- The hub turns the second bend of a robot's hollow wrist.
- Datum: z on the swivel axis, from its crossing with the roll axis.
- Driving bevel gear: 32 straight teeth, module 3, 20°, face 9.5; it lies on an axis that leaves z = 0 at 110° to +z. Ratio 1:1.
- Joint bearing: 90 x 106 x 8, z = 54 to 62, clamped by an M90 x 1 nut at z = 62 to 68.
- Driven casting: 88 mm bore, z = 68.5 to 89, with an 8 x 7 x 22 key and two opposite M5 screws at z = 84.5, at 90° to the key. A relief in the casting, z = 89 to 92, takes the key's end.
- Inside, a 60 mm shaft turns in bearings 75 mm across, at z = 36 to 50 and 75 to 89.
- Swivel torque: 190 N m at peak.
- Runs in grease; 400 a year.

Gear, bearing journal and output seat have to run true to one another, so they are one piece, turned from hollow 42CrMo4 bar. The bevel teeth are milled with a ball cutter and hardened, and the seats ground.

A ratio of 1:1 gives 32 teeth on a 55° pitch cone. At a mean radius of 44 mm the peak torque makes 4.3 kN at the teeth.

A 95 mm neck backs the joint bearing at z = 54. The 90 mm journal stops 0.2 mm short of the bearing's outer face, so the nut clamps the ring. Beyond the thread the hub drops to 88 mm for the driven casting. A keyway 4 mm deep carries the torque there, which leaves the two M5 screws to hold.

The bore has a 75 mm seat at each end for the inner bearings. Between them it narrows to 70 mm, and these shoulders locate the bearings.

The model, in CadQuery:

```python
"""Swivel hub."""

import math
import cadquery as cq

WRIST_BEND, WRIST_OFFSET = 70, 125  # axis 5 leans 70 degrees from axes 4 and 6
PLAY = 0.04
TIGHT = 0.02


class KNUCKLE:
    end = 62


class SWIVEL:
    screw_z = 40.5


class HUB:
    seat = 88
    key = (8, 7, 22)  # DIN 6885 A: clocks the swivel and carries axis 5's torque
    key_depth = 4
    key_over = 1.5


class HUB_NUT:  # clamps the inner ring of axis 5's bearing
    m = 90
    thick = 6
    relief = 2


class BEVEL:
    module = 3
    cone = 90 - WRIST_BEND / 2
    outer = 32
    face = 9.5
    backlash = 0.015


ROLLER5 = (90, 106, 8)  # slim crossed roller bearing
NIP = 0.2  # what clamps one of their rings stands this far off its own seat, so that the screws bear on the ring
THIN60 = (60, 75, 7)
THIN_AT = 36  # where the inner bevel gears bear


def sin(degrees):
    return math.sin(math.radians(degrees))


def cos(degrees):
    return math.cos(math.radians(degrees))


def tan(degrees):
    return math.tan(math.radians(degrees))


def polar(radius, degrees):
    return radius * cos(degrees), radius * sin(degrees)


def chamfered(profile):
    """A closed (r, z) profile in which a third number chamfers that corner."""
    points = []
    for k, corner in enumerate(profile):
        if len(corner) == 2:
            points.append(corner)
            continue
        for other in (profile[k - 1], profile[(k + 1) % len(profile)]):
            share = corner[2] / math.dist(corner[:2], other[:2])
            points.append((corner[0] + (other[0] - corner[0]) * share, corner[1] + (other[1] - corner[1]) * share))
    return points


def turned(profile):
    return cq.Workplane("XZ").polyline(chamfered(profile)).close().revolve(360, (0, 0, 0), (0, 1, 0))


def half_tooth(radius, module, teeth, backlash):
    """Half the angle, in degrees, that a 20 degree involute tooth takes at that radius."""
    pitch = module * teeth / 2
    pressure = math.acos(min(1, pitch * cos(20) / radius))
    return math.degrees((math.pi * module / 2 - backlash) / (2 * pitch) + tan(20) - math.radians(20) - math.tan(pressure) + pressure)


def cone_distance(teeth):
    return BEVEL.module * teeth / 2 / sin(BEVEL.cone)


def on_cone(distance, height):
    """(r, z) of the point at that distance from a bevel gear's apex and that height above its pitch cone."""
    return distance * sin(BEVEL.cone) + height * cos(BEVEL.cone), distance * cos(BEVEL.cone) - height * sin(BEVEL.cone)


def bevel_head(teeth, bore, neck):
    """A bevel gear's blank, from its bore over toe and heel to its neck."""
    heel = cone_distance(teeth)
    toe = heel - BEVEL.face
    down_to = lambda distance, d: on_cone(distance, (d / 2 - distance * sin(BEVEL.cone)) / cos(BEVEL.cone))
    return [down_to(toe, bore), on_cone(toe, BEVEL.module * toe / heel), on_cone(heel, BEVEL.module), down_to(heel, neck)]


def bevel_gap(teeth):
    """One flank of a gap at the heel, as three (across, height) points from the top down, and the height of its round root."""
    virtual = teeth / cos(BEVEL.cone)
    pitch = BEVEL.module * virtual / 2
    flank = []
    for radius in (pitch + 1.2 * BEVEL.module, pitch, pitch - BEVEL.module):
        along, wide = polar(radius, 180 / virtual - half_tooth(radius, BEVEL.module, virtual, BEVEL.backlash))
        flank.append((wide, along - pitch))
    return flank, flank[2][1] - 0.8 * flank[2][0]


def bevel_gaps(teeth):
    """The gaps between straight bevel teeth, with a gap on +x."""
    heel = cone_distance(teeth)
    flank, root = bevel_gap(teeth)
    sections = []
    for share in ((heel - BEVEL.face - 3) / heel, (heel + 9) / heel):
        at = lambda wide, high: cq.Vector(on_cone(heel, high)[0], wide, on_cone(heel, high)[1]) * share
        left, right = [at(w, h) for w, h in flank], [at(-w, h) for w, h in flank]
        sections.append(cq.Wire.assembleEdges([
            cq.Edge.makeThreePointArc(*left),
            cq.Edge.makeThreePointArc(left[2], at(0, root), right[2]),
            cq.Edge.makeThreePointArc(*right[::-1]),
            cq.Edge.makeLine(right[0], left[0]),
        ]))
    gap = cq.Solid.makeLoft(sections, True)
    turns = [cq.Location(cq.Vector(0, 0, 0), cq.Vector(0, 0, 1), 360 * k / teeth) for k in range(teeth)]
    return cq.Workplane(obj=cq.Compound.makeCompound([gap.moved(turn) for turn in turns]))


R90 = (ROLLER5[0] + TIGHT / 2) / 2  # journal, k5
R75 = (THIN60[1] + PLAY / 2) / 2  # seat, H7: only the inner rings are tight, so that none is pressed through its balls
HUB_END, PAIR = WRIST_OFFSET - THIN_AT, THIN_AT + 2 * THIN60[2]
HUB_SEAT, HUB_THREAD = (HUB.seat - PLAY) / 2, (KNUCKLE.end + HUB_NUT.relief - NIP, KNUCKLE.end + HUB_NUT.thick)
SWIVEL_HUB = [
    *bevel_head(BEVEL.outer, 2 * R75, 95),
    (47.5, KNUCKLE.end - ROLLER5[2]),
    (R90, KNUCKLE.end - ROLLER5[2]),
    (R90, KNUCKLE.end - NIP),
    (HUB.seat / 2, KNUCKLE.end - NIP),
    (HUB.seat / 2, HUB_THREAD[0]),
    (HUB_NUT.m / 2, HUB_THREAD[0]),
    (HUB_NUT.m / 2, HUB_THREAD[1], 0.6),
    (HUB_SEAT, HUB_THREAD[1]),
    (HUB_SEAT, HUB_END, 0.5),
    (R75, HUB_END, 0.3),
    (R75, WRIST_OFFSET - PAIR),
    (35, WRIST_OFFSET - PAIR),
    (35, PAIR),
    (R75, PAIR),
]
HUB_KEYWAY = (HUB_END + HUB.key_over - HUB.key[2], HUB_END + HUB.key_over)  # its round ends hold the key both ways

# M5 threads through both walls, at 90 and 270 degrees
screw_holes = (
    cq.Workplane("XZ", origin=(0, 0, WRIST_OFFSET - SWIVEL.screw_z))
    .circle(5 / 2)
    .extrude(HUB.seat / 2, both=True)
)

keyway = (
    cq.Workplane("YZ", origin=(HUB.seat / 2 - HUB.key_depth, 0, sum(HUB_KEYWAY) / 2))
    .slot2D(HUB_KEYWAY[1] - HUB_KEYWAY[0], HUB.key[0], 90)
    .extrude(HUB.key_depth + 1)
)

hub = turned(SWIVEL_HUB).cut(bevel_gaps(BEVEL.outer)).cut(screw_holes).cut(keyway)

result = hub
```
